Fill the left wing of a light aircraft behind its spar, so that its 0.62 mm plastic skins don't buckle under 500 Pa or in the sun. x runs aft from the leading edge, y out from the aircraft's centre, z up from the chord.

The space reaches from the spar caps at x 90 to x 268, and from y 103 to 1,350; the wing is built up from its lower skin. The space is shared with a 22 mm sleeve (x 110, z 6.5, to y 400) held by blocks at y 108 and 371; an 8 mm tube (x 190, z 4, to y 125); a 10 mm spar tube (x 120, z 5.5, from y 795), tied to the spar by 3 mm ribs at y 805 and 1,005 that reach back to x 130; and servo bays at y 645 and 1,056, each 70 mm wide from x 139 to 190 and up to z 11.5, on a flange 82 mm wide from x 132 to 196. Flap (y 490 to 800) and aileron (y 1,015 to 1,350), with the 3 mm ribs beside them, need all behind x 214. Leads run from a root plug at x 152 to both servos and to a lamp on the leading edge at y 1,274; a twin hose runs from the flap's servo bay to a probe on the leading edge at y 767. Yearly need: 100.

The wing is built upward from its lower skin, with tubes, bays and leads already in place, so this core has to drop over them. That settles its form: every groove and pocket opens downward.

It is rigid foam, routed on both sides. The sleeve and the spar tube lie in grooves 0.3 mm wider than they are, to be glued in, which ties them to the skins. The leads have channels 12 mm wide, and the servo bays have roofs of foam. Where the sleeve's blocks and the spar tube's two ribs stand, and over flap and aileron, the foam is cut right through. So it is at x 98 to 116 from y 1,315 out, for an antenna that only the right wing has: on this side the cut serves nothing, nor does the channel that runs on to it from the lamp's, from y 1,280 out, and the foam should be left solid in both to back the skins.

What is left between these is cut into cells, at most 22 mm wide, with 4 mm webs. That saves mass, and still backs the skin at short steps. Inside corners of 4.2 mm suit one cutter.

The part in build123d (millimetres):

```python
"""Left main core. It is drawn as the right one and mirrored: here y runs to the right, so the core lies at negative y."""

import functools
import math
from build123d import *

SIDES = (1, -1)  # right, left
PLY, BOND = 3, 0.15  # plywood, bond line
CHORD, ROOT_Y, TIP_Y, TAPER_Y, TIP_SWEEP = 283, 97, 1358, 1035, 62
UPPER, LOWER = 0.16, 0.066  # each side of the chord is half a four-digit section of this thickness
SKIN, SEAM = 0.62, 0.07
SKIN_Y = ROOT_Y + PLY
FLAP_Y = (490, 800)
AILERON_Y = (1015, 1350)
SPAR_X = 84
CAP = (12, 1.2)
WEB_X = 215.5
JOINER = (110, 6.5)
SLEEVE_D = 22
SLEEVE_END = 400
DOWEL, DOWEL_D, DOWEL_HALF = (190, 4), 8, 125  # locating tube
TUBE, TUBE_D, TUBE_Y = (120, 5.5), 10, (795, 1400)  # outer spar
PLUG_AT = (152, 5)
PLUG = (32, 12, 14)
LOCK_Y = (108, 371)
COLLAR_W = 16
SHORT_RIBS = (805, 1005)
SHORT_END = 130
CABLE_X = 204
CABLE_Y = 146
HOSE_X = 110
CORE_NOSE, CORE_R, CHANNEL, CHANNEL_Z = 2.5, 4.2, 12, 8.5  # the foam cores, and the channels in their undersides
CORE_WEB, CELL_L, CELL_W = 4, 170, (29, 24)  # the core is cut into cells; the second width is the most allowed behind the spar, the first isn't used here
FLAP_SERVO_Y = 645
AILERON_SERVO_Y = 1056
SERVO_X = 172
COVER_X = (136, 193)
COVER_HALF = 37
BAY_WALL = 33.8
BAY_TOP = 11.5
BAY_WAY = 29
PROBE_Y = 767
LIGHT_Y = 1274
WHIP_AT = (107, 1324)  # an antenna that only the right wing has


def about(middle, size):
    return middle - size / 2, middle + size / 2


def steps(start, end, count):
    return [start + (end - start) * k / count for k in range(count + 1)]


def curve(points):
    return Edge.make_spline([Vector(p) for p in points], parameters=list(range(len(points))))


def closed(*edges):
    """A wire through these edges in turn, with straight lines across the gaps."""
    links = [(a @ 1, b @ 0) for a, b in zip(edges, edges[1:] + edges[:1])]
    return Wire([e for edge, (a, b) in zip(edges, links) for e in ([edge, Edge.make_line(a, b)] if (a - b).length > 1e-4 else [edge])])


def foil(f):
    """Half thickness of a four-digit section of unit thickness, at this share of its chord."""
    return 5 * (0.2969 * math.sqrt(f) - 0.126 * f - 0.3516 * f ** 2 + 0.2843 * f ** 3 - 0.1036 * f ** 4)


def sweep_back(y):
    return TIP_SWEEP * (max(abs(y) - TAPER_Y, 0) / (TIP_Y - TAPER_Y)) ** 2


def skin_z(x, y, up, wall=0.0):
    """Height of the wing's upper (1) or lower (-1) surface, one wall in."""
    chord = CHORD - sweep_back(y)

    def height(at):
        f = (at - sweep_back(y)) / chord
        return SEAM + (UPPER if up > 0 else LOWER) * chord * foil(f) + SKIN * f
    return up * (height(x) - wall * math.hypot(1, (height(x + 0.01) - height(x)) / 0.01))


def wing_outline(y, start, end, wall=SKIN + BOND):
    """The room between the skins from x = start to end, in the XZ plane."""
    xs = [sweep_back(y) + t * t for t in steps(math.sqrt(start - sweep_back(y)), math.sqrt(end - sweep_back(y)), 14)]
    return closed(curve([(x, 0, skin_z(x, y, 1, wall)) for x in xs]), curve([(x, 0, skin_z(x, y, -1, wall)) for x in xs[::-1]]))


RIB_END = 268


def along_span(section, start=SKIN_Y, end=TIP_Y):
    """A solid of the wing's plan, from a section that is given for each y."""
    outer = Solid.make_loft([section(y) for y in steps(TAPER_Y, end, 8)])
    return outer.fuse(Solid.extrude(Face(section(TAPER_Y)), (0, start - TAPER_Y, 0)))


COLLAR_END = JOINER[0] + 18


def cells(widest, *fields):
    """Each field (x, y) divided into cells with a web between them."""
    def divide(start, end, most):
        marks = steps(start, end + CORE_WEB, math.ceil((end - start + CORE_WEB) / (most + CORE_WEB)))
        return [(a, b - CORE_WEB) for a, b in zip(marks, marks[1:])]
    return [(across, along) for x, y in fields for along in divide(*y, CELL_L) for across in divide(*x, widest)]


THROUGH, CORE_TIP, CAP_X, HOSE_Y = 30, AILERON_Y[1] - BOND, about(SPAR_X, CAP[0] + 0.4), FLAP_SERVO_Y - BAY_WAY
MAIN_CORE = (CAP_X[1], RIB_END, SKIN_Y + PLY + BOND, [
    *[((CAP_X[0], COLLAR_END + 1.5), about(y, COLLAR_W + 3), THROUGH) for y in LOCK_Y],
    *[((CAP_X[0], SHORT_END + 1), about(y, 9), THROUGH) for y in SHORT_RIBS],
    *[((WEB_X - PLY / 2 - BOND, CHORD), (start - 8, end + 8), THROUGH) for start, end in (FLAP_Y, AILERON_Y)],
    (about(WHIP_AT[0], 18), (WHIP_AT[1] - 9, TIP_Y), THROUGH),
    (about(JOINER[0], SLEEVE_D + 2 * BOND), (ROOT_Y - 5, SLEEVE_END + 5), JOINER[1] + SLEEVE_D / 2 + BOND),
    (about(TUBE[0], TUBE_D + 2 * BOND), (TUBE_Y[0] - 5, TIP_Y), TUBE[1] + TUBE_D / 2 + BOND),
    (about(DOWEL[0], DOWEL_D + 2), (ROOT_Y - 5, DOWEL_HALF + 5), CHANNEL_Z),
    (about(PLUG_AT[0], PLUG[0] + 3), (ROOT_Y - 5, ROOT_Y + PLUG[2] + 2), PLUG_AT[1] + PLUG[1] / 2 + 0.5),
    *[pocket for y in (FLAP_SERVO_Y, AILERON_SERVO_Y) for pocket in (
        ((COVER_X[0] + 1, COVER_X[1] - 1), about(y, 2 * BAY_WALL + 5.4), BAY_TOP + BOND), ((COVER_X[0] - 5.5, CABLE_X), about(y, 2 * COVER_HALF + 11), -4.3),
        *[((SERVO_X, CABLE_X + CHANNEL / 2), about(y + side * 27, CHANNEL), CHANNEL_Z) for side in SIDES])],
    *[(x, y, CHANNEL_Z) for x, y in (
        (about(PLUG_AT[0], CHANNEL), (ROOT_Y, CABLE_Y + CHANNEL / 2)), ((PLUG_AT[0] - CHANNEL / 2, CABLE_X + CHANNEL / 2), about(CABLE_Y, CHANNEL)),
        (about(CABLE_X, CHANNEL), (CABLE_Y - CHANNEL / 2, WHIP_AT[1] + CHANNEL / 2)), ((HOSE_X - CHANNEL / 2, SERVO_X), about(HOSE_Y, CHANNEL)),
        (about(HOSE_X, CHANNEL), (HOSE_Y - CHANNEL / 2, PROBE_Y + CHANNEL / 2)), ((CAP_X[0], HOSE_X + CHANNEL / 2), about(PROBE_Y, CHANNEL)))],
    *[((start, CABLE_X + CHANNEL / 2), about(y, CHANNEL), 3) for start, y in ((CAP_X[0], LIGHT_Y), (WHIP_AT[0], WHIP_AT[1]))]],
    cells(CELL_W[1], ((125, 194), (156, 357)), ((125, 194), (385, 405)), ((94, 194), (409, 598)), ((120, 194), (692, 786)), ((135, 194), (790, 1009)),
          ((129, 194), (1103, 1264)), ((129, 194), (1284, 1314)), ((94, 111), (814, 996)), ((94, 111), (1014, 1264)), ((214, 262), (109, 478)), ((214, 262), (812, 1003))))


def wing_core(front, back, root, pockets, openings):
    """Bonded to both skins, it keeps them from buckling in the sun and in gusts"""
    with BuildPart() as core:
        add(along_span(lambda y: Pos(0, y, 0) * wing_outline(y, max(front, sweep_back(y) + CORE_NOSE), back), root, CORE_TIP))
        for x, y, roof in pockets:
            with BuildSketch(Plane.XY.offset(roof)):
                with Locations((sum(x) / 2, sum(y) / 2)):
                    RectangleRounded(x[1] - x[0], y[1] - y[0], CORE_R)
            extrude(amount=-50, mode=Mode.SUBTRACT)
        with BuildSketch():
            for x, y in openings:
                with Locations((sum(x) / 2, sum(y) / 2)):
                    RectangleRounded(x[1] - x[0], y[1] - y[0], CORE_R)
        extrude(amount=THROUGH, both=True, mode=Mode.SUBTRACT)
    return core.part


@functools.cache
def make_right_main_core():
    return wing_core(*MAIN_CORE)


make = make_right_main_core

with BuildPart() as left:
    add(make())
    mirror(about=Plane.XZ, mode=Mode.REPLACE)

result = left.part
```
